This part carries the outer bearing of a vehicle's driven wheel, at the tip of a fixed gear frame. Stations run outward from the mounting flange. Three frame posts end at 77.4 mm, reach in to a radius of 17.5, and have lips of 94 mm bore up to 80.4; each has two M6 threads on an 80 mm circle, 12° either side of its middle, for low-head screws with heads 10 mm wide and 4 mm high. Between posts, three planet pins with 13.92 mm ends reach station 83.6 on a radius of 33.75. A 25 mm taper roller bearing fills 87.5 to 102.5 and is adjusted by an M25 × 1.5 nut, 7 mm high, over a 1.25 mm tab washer with a 5 mm tongue. The turning hub's floor lies at 85 with a 41 mm hole, and its cap at 112.7. The bearing brings 8.1 kN; 1,000 a year, in oil.

Plate and axle are one piece, turned from a 42CrMo4 billet, so no joint lies between the bearing's seat and the plate.

The plate runs from 77.4 to 84, 1 mm clear of the hub's floor. Its screw heads must therefore sink: 4 mm counterbores leave 2.6 mm under them, which is the place to watch in a load test. The rim, 93.98 mm, centres in the lips. Three 14 mm holes steady the planet pins' outer ends.

The bearing seat is 24.985 mm, a sliding fit, because the nut must move the inner ring to set the preload. The shoulder stops at 86, leaving 1.5 mm for that travel. With the load at the bearing's outer face, the seat's root sees 8.1 kN × 16.5 mm / 1,531 mm³, about 88 MPa.

A 22.6 mm relief ends the thread, and a 6 mm slot takes the washer's tongue. The axle ends at 111, short of the cap.

CAD program (OpenSCAD, mm):

```openscad
// Stub axle.

$fn = 96;
eps = 0.01;

EDGE = 0.5;  // chamfer on an edge
LEAD = 1;    // chamfer that leads a seat or seal in
FIT = 0.04;
SLIDE = 0.015;  // off the seat of a standing bearing ring that a nut adjusts, g6
END_PLAY = 0.4;  // of the planets; their widths and room are held to 0.05
CLEAR = 6.6;  // clearance holes, M6
WALL_Z = [34, 55];
SUN_TEETH = 18;
PLANET_TEETH = 27;
PLANETS = 3;
MODULE_2 = 1.5;
ORBIT_2 = MODULE_2 * (SUN_TEETH + PLANET_TEETH) / 2;
WASHER_T = 1;
PLANET_2_W = 20;
PIN_2_SPIGOT = 14;
POST_END_Z = WALL_Z[1] + PLANET_2_W + 2 * WASHER_T + END_PLAY;
STUB_PLATE_D = 94;
STUB_PLATE_END_Z = 84;
STUB_ROOT = [32, 2];  // diameter, height
STUB_PCD = 80;
STUB_SCREW_SPREAD = 12;
LOW_COUNTERBORE = [11, 4];  // diameter, depth
TAPER_BEARING = [25, 47, 15];
TAPER_BEARING_Z = 87.5;
NUT = [25, 38, 7];
LOCK_WASHER_T = 1.25;
NUT_RELIEF = [22.6, 3];  // diameter, width
TAB_SLOT = [6, 10, 10];  // width, floor from the axis, length
TAB_SLOT_R = 1.6;
STUB_END_Z = 111;

PLANET_ANGLES = [for (k = [0 : PLANETS - 1]) 360 * k / PLANETS];

NUT_Z = TAPER_BEARING_Z + TAPER_BEARING[2] + LOCK_WASHER_T;
RELIEF_Z = NUT_Z - NUT_RELIEF[1] - EDGE;
STUB_PILOT_D = STUB_PLATE_D - FIT / 2;
STUB_SEAT_D = TAPER_BEARING[0] - SLIDE;

// The fillet at the foot of a shoulder, from the face up to the shaft.
function root_fillet(d, z, r) =
    [for (i = [0 : 24]) let (a = 270 - 90 * i / 24)
        [d / 2 + r + r * cos(a), z + r + r * sin(a)]];

module stub_axle() {
    pilot_r = STUB_PILOT_D / 2;
    root_r = STUB_ROOT[0] / 2;
    root_z = STUB_PLATE_END_Z + STUB_ROOT[1];
    seat_r = STUB_SEAT_D / 2;

    rotate_extrude($fn = 240)
        polygon(concat(
            [
                [0, POST_END_Z],
                [pilot_r - EDGE, POST_END_Z],
                [pilot_r, POST_END_Z + EDGE],
                [pilot_r, STUB_PLATE_END_Z - EDGE],
                [pilot_r - EDGE, STUB_PLATE_END_Z]
            ],
            root_fillet(STUB_ROOT[0], STUB_PLATE_END_Z, LEAD),
            [
                [root_r, root_z - EDGE],
                [root_r - EDGE, root_z]
            ],
            root_fillet(STUB_SEAT_D, root_z, LEAD),
            [
                [seat_r, STUB_END_Z - LEAD],
                [seat_r - LEAD, STUB_END_Z],
                [0, STUB_END_Z]
            ]
        ));
}

// A groove between two diameters, from z upward.
module groove(d1, d2, z, width) {
    rotate_extrude($fn = 240)
        translate([d1 / 2, z])
            square([(d2 - d1) / 2, width]);
}

module pin_hole() {
    translate([0, 0, POST_END_Z - eps])
        cylinder(d = PIN_2_SPIGOT, h = STUB_PLATE_END_Z - POST_END_Z + 2 * eps);
}

module screw_hole() {
    translate([0, 0, POST_END_Z - eps])
        cylinder(d = CLEAR, h = STUB_PLATE_END_Z - POST_END_Z + 2 * eps);
    translate([0, 0, STUB_PLATE_END_Z - LOW_COUNTERBORE[1]])
        cylinder(d = LOW_COUNTERBORE[0], h = LOW_COUNTERBORE[1] + eps);
}

// For the lock washer's tongue.
module tab_slot() {
    translate([TAB_SLOT[1], -TAB_SLOT[0] / 2, STUB_END_Z - TAB_SLOT[2]])
        linear_extrude(TAB_SLOT[2] + eps)
            offset(r = TAB_SLOT_R) offset(delta = -TAB_SLOT_R)
                square([NUT[0] / 3, TAB_SLOT[0]]);
}

difference() {
    stub_axle();
    groove(NUT_RELIEF[0], NUT[1], RELIEF_Z, NUT_RELIEF[1]);
    for (a = PLANET_ANGLES) {
        rotate([0, 0, a])
            translate([ORBIT_2, 0, 0])
                pin_hole();
        for (side = [-1, 1])
            rotate([0, 0, a + 180 / PLANETS + side * STUB_SCREW_SPREAD])
                translate([STUB_PCD / 2, 0, 0])
                    screw_hole();
    }
    tab_slot();
}
```
